We need 40,000 of these a year: one side of a shower chair, being its arm and both legs. Measure from the middle of the arm's axis.

- Leg lines splay 12.5° from upright, fore and aft.
- A 19 mm side rail is welded between the legs, meeting the front one 182 mm forward and 236 mm down, the rear one 172 mm back and 191 mm down.
- A 19 mm cross tube meets the front leg's inner side 177 mm forward, 211 mm down.
- An extension with a 23 mm bore slides on each leg. It is locked by a bought 8 mm spring button made for 22 mm tube, 244 mm fore or aft and 514 mm down, pointing outward. The button wants 45 mm of free bore above it and 12 mm of tube below.

Loads: 540 N down on the arm, or 540 N up at a foot, 106 mm outward of the rear rail joint. Always wet; bare hands grip it.

Arm and legs lie in one plane, so a single tube bent twice does the whole job with no joint under the hand. The button and the extension's bore set the outside at 22 mm. With a 1.2 mm wall the section modulus is 387 mm³: 540 N in the middle of the arm gives at most 91 MPa, and 540 N at the foot gives 148 MPa at the rear rail joint. I take 220 MPa as the yield of the galvanised DX51D tube. Zinc protects the bore, which the outside powder coat does not reach.

The leg lines meet the arm 260 mm apart. Both bends have a 55 mm radius, 2.5 diameters, which suits one mandrel die and leaves about 172 mm of straight grip. Each leg runs 40 mm past its button, well over the 12 mm needed. The button hole goes through the outer wall only, and its 8.5 mm leaves room for the coat. The ends are chamfered 0.4 mm so that the extension slides on.

CAD program (OpenSCAD, mm):

```openscad
// Side frame.

$fn = 96;
BEND_FN = 192;

TUBE_D = 22;
TUBE_WALL = 1.2;
ARM_LENGTH = 260;  // corner to corner
LEG_LENGTH = 567;  // corner to the leg's end
SPLAY = 12.5;
BEND_R = 55;
BUTTON_END = 40;  // button to the leg's end
BUTTON_HOLE_D = 8.5;  // 8.3 when coated, for the 8 mm tube snap button
END_CHAMFER = 0.4;
TUBE_BORE = TUBE_D - 2 * TUBE_WALL;
eps = 0.01;

setback = BEND_R * tan((90 - SPLAY) / 2);  // corner to the bend's ends
arm_y = ARM_LENGTH / 2 - setback;

module both_sides() {
    children();
    mirror([0, 1, 0]) children();
}

// Origin at the +Y corner, with the leg along -Z and its outer side at +Y
module on_leg() {
    translate([0, ARM_LENGTH / 2, 0])
        rotate([SPLAY, 0, 0])
            children();
}

// Solid bar along the frame's path
module bar(d, leg_length, chamfer = 0) {
    translate([0, -arm_y - eps, 0])
        rotate([-90, 0, 0])
            cylinder(d = d, h = 2 * (arm_y + eps));

    both_sides() {
        translate([0, arm_y, -BEND_R])
            rotate([90, 0, 90])
                rotate(SPLAY)
                    rotate_extrude(angle = 90 - SPLAY, $fn = BEND_FN)
                        translate([BEND_R, 0])
                            circle(d = d, $fn = 96);

        on_leg()
            hull() {
                translate([0, 0, -leg_length])
                    cylinder(d = d - 2 * chamfer, h = leg_length - setback + eps);
                translate([0, 0, -leg_length + chamfer])
                    cylinder(d = d, h = leg_length - chamfer - setback + eps);
            }
    }
}

difference() {
    bar(TUBE_D, LEG_LENGTH, END_CHAMFER);
    bar(TUBE_BORE, LEG_LENGTH + eps);

    // Button holes, through the outer wall only
    both_sides()
        on_leg()
            translate([0, 0, BUTTON_END - LEG_LENGTH])
                rotate([-90, 0, 0])
                    cylinder(d = BUTTON_HOLE_D, h = TUBE_D);
}
```
